- Leads a fan's air into a motor's rear face and carries the fan, a connection box and a socket. 3,000 a year.
- Datum: the rear face and shaft axis; distances run backward, heights from the axis.
- Rear face: about 182 mm square. M5 threads at (0, -85), (±82.5, -22) and (±69.5, 50.5). Air enters within 76 mm radius. A cover 112 mm across stands 54 mm out.
- Fan: 84 mm opening, its axis 10 mm low; four M4 screws on a 75 mm square; 0.5 kg.
- Box, on the left seen from the shaft end: centre 91 mm back, 14 mm low; 66 mm long. Its gasket is 66 mm high, centred 8 mm low. M4 screws 23 mm fore and aft, at heights -31 and 19. Three leads pass grommets of 12, 12 and 8 mm, centred 83, 99 and 113 mm back and 16, 16 and 19 mm low.
- Socket, same side: M16 x 1.5, 22 mm back, 1.5 mm low; two M3 screws, 7.2 mm apart, 20 mm above it.
- Room: 180 mm long. Metal parts must be earthed.

Many threads, an earth path and a closed air duct in one piece point to a die casting. A380 does it, with 4 mm walls and 1° draft, so the inside draws forward in one pull.

A drum of 80 mm radius clears the inner cover and matches the 76 mm air entry. Behind it, a neck of 63.5 mm radius sits 10 mm lower, on the fan's axis. The drum ends 57 mm back and the whole hood 138 mm back, so the 66 mm box fits along the neck.

The neck's flat, 50.6 mm from the axis, is about 70 mm high and seats the 66 mm gasket. The socket's flat is 78 mm out. On a plain drum it would end 18 mm above the axis, below the M3 screws, so the wall above leaves the drum on a tangent and carries the flat higher.

Flats and fan end are about 5.5 mm thick for their threads. A 4 mm plate takes the five M5 screws.

CAD program (FreeCAD, mm):

```python
"""Hood. The motor's rear face is z = 0 and the hood lies behind it, at negative z; y is up, and the box lies toward -x.

HOUSING_BACK, SHIELD_BACK, CASE_Z and SOCKET_Z are counted from the motor's front mounting face, 281 ahead of the rear face; IN_HOOD shifts the seats to the rear face.
"""

import math
import FreeCAD as App
import Part
from FreeCAD import Vector

FORWARD = Vector(0, 0, 1)
BACK = Vector(0, 0, -1)
CLEAR = {3: 3.4, 4: 4.5, 5: 5.5, 6: 6.6, 8: 9}
GROMMET_D = 12
FAN_GROMMET_D = 8
HOUSING_BACK = -264
FLAT_X, FLAT_TOP, FLAT_BOTTOM = 91, 30, -33
TOP_X, TOP_Y, TOP_BEVEL = 61.3, 91, 6.7  # the plate's top: half its width, its height above the axis, and its bevel
BASE_X, BASE_Y = 63, -92
SHIELD_T = 17
SHIELD_BACK = HOUSING_BACK - SHIELD_T
HOOD_T, HOOD_FLANGE, HOOD_DRAFT = 4, 4, 1
DRUM_R, DRUM_L, NECK_R, HOOD_L = 80, 57, 63.5, 138
FAN_DROP, NECK_FLAT, MOUNT_T = 10, 50.6, 6
PAD_X, PAD_TANGENT = 78, 142  # the socket's flat, and the angle at which the wall above it leaves the drum
HOOD_SCREWS = [(0, -85), *[(side * x, y) for x, y in ((82.5, -22), (69.5, 50.5)) for side in (-1, 1)]]
FAN_BORE = 84
FAN_PITCH = 75
ENTRY_THREAD = 16
CASE_Z, CASE_Y = -372, -14
CASE_SCREWS = [(x, y) for x in (-23, 23) for y in (-17, 33)]
CASE_LEADS = {"socket": (8, -2, GROMMET_D), "encoder": (-8, -2, GROMMET_D), "fan": (-22, -5, FAN_GROMMET_D)}
SOCKET_Z = -303
SOCKET_Y = -1.5
BRACKET_SCREWS = [(-3.6, 20), (3.6, 20)]


def sin(angle):
    return math.sin(math.radians(angle))


def cos(angle):
    return math.cos(math.radians(angle))


def tan(angle):
    return math.tan(math.radians(angle))


def corners(x, y):
    return [(x, y), (-x, y), (-x, -y), (x, -y)]


def mirrored(half):
    """A whole outline from its +x half."""
    return half + [(-p[0], *p[1:]) for p in reversed(half)]


def on_side(x, y, z, draft=0):
    """A seat on the motor's -x side: x forward, y up, z outward."""
    turn = App.Rotation(Vector(-sin(draft), 0, cos(draft)), Vector(0, 1, 0), Vector(-cos(draft), 0, -sin(draft)), "ZXY")
    return App.Placement(Vector(-x, y, z), turn)


CASE_SEAT = on_side(NECK_FLAT - (SHIELD_BACK - DRUM_L - CASE_Z) * tan(HOOD_DRAFT), CASE_Y, CASE_Z, HOOD_DRAFT)
SOCKET_SEAT = on_side(PAD_X - (SHIELD_BACK - HOOD_FLANGE - SOCKET_Z) * tan(HOOD_DRAFT), SOCKET_Y, SOCKET_Z, HOOD_DRAFT)


def into(seat, x=0, y=0):
    """The place and the direction of a hole that goes into a seat."""
    return seat.multVec(Vector(x, y, 0)), seat.Rotation.multVec(BACK)


def line(a, b):
    return Part.LineSegment(a, b).toShape()


def arc(a, b, c):
    return Part.Arc(a, b, c).toShape()


def outline(points, z, inset=0):
    """A wire through (x, y, corner radius), counterclockwise, moved inward by the inset."""
    bends = []
    for i, (x, y, r) in enumerate(points):
        before, after = points[i - 1], points[(i + 1) % len(points)]
        p = Vector(x, y, z)
        t1 = Vector(x - before[0], y - before[1], 0).normalize()
        t2 = Vector(after[0] - x, after[1] - y, 0).normalize()
        n1, n2 = Vector(t1.y, -t1.x, 0), Vector(t2.y, -t2.x, 0)
        signed = r if t1.cross(t2).z > 0 else -r
        centre = p - (n1 + n2) * (signed / (1 + n1.dot(n2)))
        reach = signed - inset
        middle = (n1 + n2).normalize()
        bends.append((centre + n1 * reach, centre + middle * reach, centre + n2 * reach))
    edges = []
    for i, bend in enumerate(bends):
        edges.append(arc(*bend))
        edges.append(line(bend[2], bends[(i + 1) % len(bends)][0]))
    return Part.Wire(edges)


def flattened(r, x, y, z, inset=0, tangent=None):
    """A circle with a flat with round edges on its -x side, moved inward by the inset; the wall above the flat may leave the circle at a tangent."""
    corner = 8
    centre, left = Vector(0, y, z), Vector(-1, 0, 0)
    rise = math.sqrt((r - corner) ** 2 - (x - corner) ** 2)
    low = centre + Vector(corner - x, -rise, 0)
    down = (low - centre).normalize()
    if tangent is None:
        high = centre + Vector(corner - x, rise, 0)
        up = (high - centre).normalize()
    else:
        up = Vector(cos(tangent), sin(tangent), 0)
        high = centre + Vector(corner - x, (r - corner + (x - corner) * cos(tangent)) / sin(tangent), 0)
    r, corner = r - inset, corner - inset
    edges = [arc(centre + down * r, centre + Vector(r, 0, 0), centre + up * r)]
    if tangent is not None:
        edges.append(line(centre + up * r, high + up * corner))
    edges += [
        arc(high + up * corner, high + (up + left).normalize() * corner, high + left * corner),
        line(high + left * corner, low + left * corner),
        arc(low + left * corner, low + (left + down).normalize() * corner, low + down * corner),
    ]
    return Part.Wire(edges)


def at_height(shape, z):
    return all(abs(v.Z - z) < 0.01 for v in shape.Vertexes)


def blend(shape, z, r, inner=False):
    """Rounds the edges of the faces at a height; with inner, only the roots of what stands on them."""
    edges = []
    for face in shape.Faces:
        if at_height(face, z):
            for wire in face.Wires:
                if not inner or not wire.isSame(face.OuterWire):
                    edges += wire.Edges
    return shape.makeFillet(r, edges)


TAIL_TOP = [(TOP_X, 62, 1), (TOP_X, TOP_Y - TOP_BEVEL, 2), (TOP_X - TOP_BEVEL, TOP_Y, 2)]
TAIL_BOTTOM = [(57.5, BASE_Y, 3), (57.5, -81, 2), (BASE_X - 1, -77, 2), (BASE_X - 1, -63, 3), (75.5, -46, 10), (82.5, FLAT_BOTTOM, 1), (FLAT_X, FLAT_BOTTOM, 3), (FLAT_X, FLAT_TOP, 3)]
HOOD_OUTLINE = mirrored([*TAIL_BOTTOM, (82, FLAT_TOP + 2, 1), (75.5, 54, 6), *TAIL_TOP])
FAN_SCREWS = [(x, y - FAN_DROP) for x, y in corners(FAN_PITCH / 2, FAN_PITCH / 2)]
IN_HOOD = App.Placement(Vector(0, 0, -SHIELD_BACK), App.Rotation())
# place, direction, diameter and depth; all of them go through the wall
HOOD_HOLES = [
    *[(Vector(x, y, 0), BACK, CLEAR[5], HOOD_FLANGE + 0.5) for x, y in HOOD_SCREWS],
    *[(Vector(x, y, -HOOD_L), FORWARD, 4, MOUNT_T + 2) for x, y in FAN_SCREWS],
    *[(*into(IN_HOOD * CASE_SEAT, x, y), 4, MOUNT_T + 2) for x, y in CASE_SCREWS],
    *[(*into(IN_HOOD * CASE_SEAT, x, y), d + 0.5, MOUNT_T + 1) for x, y, d in CASE_LEADS.values()],
    *[(*into(IN_HOOD * SOCKET_SEAT, x, y), 3, MOUNT_T + 1.5) for x, y in BRACKET_SCREWS],
    (*into(IN_HOOD * SOCKET_SEAT), ENTRY_THREAD, MOUNT_T + 3),
]


def hood_form(wall, mount, start=-HOOD_FLANGE):
    """Drum and neck, less a wall; the flats that take screws are thicker."""
    lead, drum_end = (start + HOOD_FLANGE) * tan(HOOD_DRAFT), wall - DRUM_L
    neck_end = mount - HOOD_L
    r, pad = DRUM_R - wall + lead, PAD_X - mount + lead
    drum = Part.makeLoft([
        flattened(r, pad, 0, start, 0, PAD_TANGENT),
        flattened(r, pad, 0, drum_end, (start - drum_end) * tan(HOOD_DRAFT), PAD_TANGENT),
    ], True, True)
    drum = blend(drum, drum_end, 5 - wall)
    neck = Part.makeLoft([
        flattened(NECK_R - wall, NECK_FLAT - mount, -FAN_DROP, drum_end),
        flattened(NECK_R - wall, NECK_FLAT - mount, -FAN_DROP, neck_end, (drum_end - neck_end) * tan(HOOD_DRAFT)),
    ], True, True)
    return blend(drum.fuse(neck), neck_end, 1.5 if wall else 3)


def hood_casting():
    plate = Part.makeLoft([
        outline(HOOD_OUTLINE, 0),
        outline(HOOD_OUTLINE, -HOOD_FLANGE, HOOD_FLANGE * tan(3)),
    ], True, True)
    casting = plate.fuse(hood_form(0, 0))
    casting = blend(casting, -HOOD_FLANGE, 0.5, inner=True)
    casting = blend(casting, -DRUM_L, 0.8, inner=True)
    casting = casting.cut(hood_form(HOOD_T, MOUNT_T - 0.5, 0))
    bore_r = (FAN_BORE + 0.4) / 2
    bore = Part.makeCone(bore_r - MOUNT_T * tan(2), bore_r, MOUNT_T, Vector(0, -FAN_DROP, -HOOD_L))
    return casting.cut(bore)


def drill(shape, holes):
    """Cuts the holes into the piece."""
    return shape.cut([Part.makeCylinder(d / 2, depth + 0.5, at - along * 0.5, along) for at, along, d, depth in holes])


result = drill(hood_casting(), HOOD_HOLES)
Part.show(result)
```
